Background: each wheel of an outdoor robot hangs on a fork that turns about a vertical shaft. Design the shaft; 240 a year. Heights run up from the fork's top face, which is 270 mm above the ground.

- Fork: a 10 mm steel plate, 96 wide, with a 25 mm pilot bore.
- Housing mouth: 68 bore, from 7 up.
- Lip seal for a 45 mm shaft: 11 to 18.
- Taper bearings, 30 bore: 21 to 38 and 43 to 60, with a ground spacer between their cones.
- Gear, 30 bore, with an 8 x 7 x 25 key: 60 to 88, clamped by a KM6 nut and tab washer.
- Encoder ring, 25 bore: 106 to 122.
- Five 3.2 mm cables run down the middle, then turn off under the fork side by side, 16 mm wide.
- Loads: 1,600 N upward and 1,600 N sideways at the ground; 55 Nm of steering torque; 170°/s.
- Rain and road dirt reach the seal.

Bending decides the size. At the lower bearing's shoulder, 1,600 N × 291 mm is 466 Nm. With a 16 mm bore for the cables, the 30 mm seat carries 191 MPa, and the upward load adds only a few. Tempered 420 stainless stands that, and does not rust under the seal. But the corner between seat and shoulder lies just where the shaft is bent most, and if it were sharp, a crack could start there. So this corner has a radius of 0.8 mm, which clears the bearing's own 1 mm. The stress then peaks at about 2.4 × 191 = 458 MPa, below the steel's yield point of some 600, so one such load does no harm. Repeated without end it would still crack the corner, for the steel endures only some 300 MPa for good. But 1,600 N is about half the loaded robot's weight, on one wheel that slides sideways. With all four wheels on the ground, the grip ends at about a quarter of the 315 kg, or 770 N, and the stress peaks at 458 × 770 / 1,600 = 220 MPa. The lip rubs at only 0.07 m/s, which keeps it cool, but road dirt under it would groove the tempered steel. So the land must be induction-hardened to about 50 HRC before it is ground.

The fork bolts to a flange 66 across and 9 thick, which turns inside the housing's mouth. Eight M6 screws on a 54 mm circle, at 8.5 kN each, keep the joint shut up to 640 Nm; it sees 432. They are grouped to leave two 27 mm spaces. The cables pass through one, between two screw heads, and a dowel in the other fixes the fork's angle. A 4 mm spigot centres the fork.

The shaft is turned, with seats, land and M30 x 1.5 thread in one chucking, and some metal left on seats and land. Once the land is hardened, these are ground in one set-up so that they run true. The keyway and the slot for the tab washer are milled on opposite sides.

CAD program (CadQuery, mm):

```python
"""Steering shaft. Z runs up from the ground, so the fork's top face, the brief's datum, lies at 270."""

import math
import cadquery as cq


def circle(diameter, count, start=0):
    return [(diameter / 2 * math.cos(a), diameter / 2 * math.sin(a)) for a in (math.radians(start + 360 * k / count) for k in range(count))]


FORK_TOP = 270
FORK_PILOT = 25
TAPER_BEARING, TAPER_Z = (30, 55, 17), (291, 313)  # ISO 355 32006
STEER_SEAL = (45, 62, 7)
HOUSING_TOP = TAPER_Z[1] + TAPER_BEARING[2]
DOWEL = (5, 12)
GEAR_TOP = 358
NECK_D = 66
NECK_TOP = 279
SHAFT_TOP = 392
SHAFT_BORE = 16
ENCODER_BORE = 25
SHAFT_THREAD = (TAPER_BEARING[0], 1.5, GEAR_TOP - 1, 368)  # M30 x 1.5 for a DIN 981 KM6 locknut
TAB_SLOT_SIZE, TAB_SLOT_Z, TAB_SLOT_DEPTH = (19, 6), 363, 3  # in the shaft, opposite the key
SHAFT_OUTSIDE = [(FORK_PILOT - 0.04, FORK_TOP - 4, 0.5), (FORK_PILOT - 0.04, FORK_TOP), (NECK_D, FORK_TOP, 0.5), (NECK_D, NECK_TOP, 0.5),
                 (STEER_SEAL[0], NECK_TOP), (STEER_SEAL[0], TAPER_Z[0], 1),
                 (TAPER_BEARING[0], TAPER_Z[0]), (TAPER_BEARING[0], SHAFT_THREAD[3], 1), (ENCODER_BORE - 0.04, SHAFT_THREAD[3]),
                 (ENCODER_BORE - 0.04, SHAFT_TOP, 0.5)]
SHAFT_INSIDE = [(SHAFT_BORE, FORK_TOP - 4, 1), (SHAFT_BORE, SHAFT_TOP, 1)]
SHOULDER_R = 0.8  # in the corner under the lower bearing, where the shaft is bent most; it clears the bearing's own 1
SHAFT_SCREWS, SHAFT_DOWEL = [point for start in (30, 70, 110, 150) for point in circle(54, 2, start)], (27, 0)
SCREW_D = 6
KEY = (8, 7, 25)
KEY_Z = (HOUSING_TOP + GEAR_TOP) / 2
KEY_SEAT = 4
KEY_TIGHT = 0.03


def chamfered(outside, inside):
    """The closed half section (radius, z) of a turned piece, with its chamfers drawn out."""
    corners = [(cq.Vector(p[0] / 2, p[1], 0), p[2] if len(p) > 2 else 0) for p in (*outside, *reversed(inside))]
    points = []
    for k, (corner, size) in enumerate(corners):
        neighbours = corners[k - 1][0], corners[(k + 1) % len(corners)][0]
        points += [corner + (other - corner).normalized() * size for other in neighbours] if size else [corner]
    return [(p.x, p.y) for p in points]


shaft = (
    cq.Workplane("XZ")
    .polyline(chamfered(SHAFT_OUTSIDE, SHAFT_INSIDE)).close()
    .revolve(360, (0, 0, 0), (0, 1, 0))
)
reach = TAPER_BEARING[0] / 2 + 1
shaft = shaft.edges(
    cq.selectors.BoxSelector((-reach, -reach, TAPER_Z[0] - 0.1), (reach, reach, TAPER_Z[0] + 0.1), boundingbox=True)
).fillet(SHOULDER_R)

keyseat = (
    cq.Workplane("YZ", origin=(TAPER_BEARING[0] / 2 - KEY_SEAT, 0, KEY_Z))
    .slot2D(KEY[2], KEY[0] - KEY_TIGHT, 90)
    .extrude(KEY_SEAT)
)
tab_slot = (
    cq.Workplane("YZ", origin=(TAB_SLOT_DEPTH - TAPER_BEARING[0] / 2, 0, TAB_SLOT_Z))
    .slot2D(*TAB_SLOT_SIZE, 90)
    .extrude(-TAB_SLOT_DEPTH)
)
screws = (
    cq.Workplane("XY", origin=(0, 0, FORK_TOP))
    .pushPoints(SHAFT_SCREWS)
    .circle(SCREW_D / 2)
    .extrude(NECK_TOP - FORK_TOP)
)
dowel = (
    cq.Workplane("XY", origin=(0, 0, FORK_TOP))
    .center(*SHAFT_DOWEL)
    .circle(DOWEL[0] / 2)
    .extrude(NECK_TOP - FORK_TOP)
)

result = shaft.cut(keyseat).cut(tab_slot).cut(screws).cut(dowel)
```
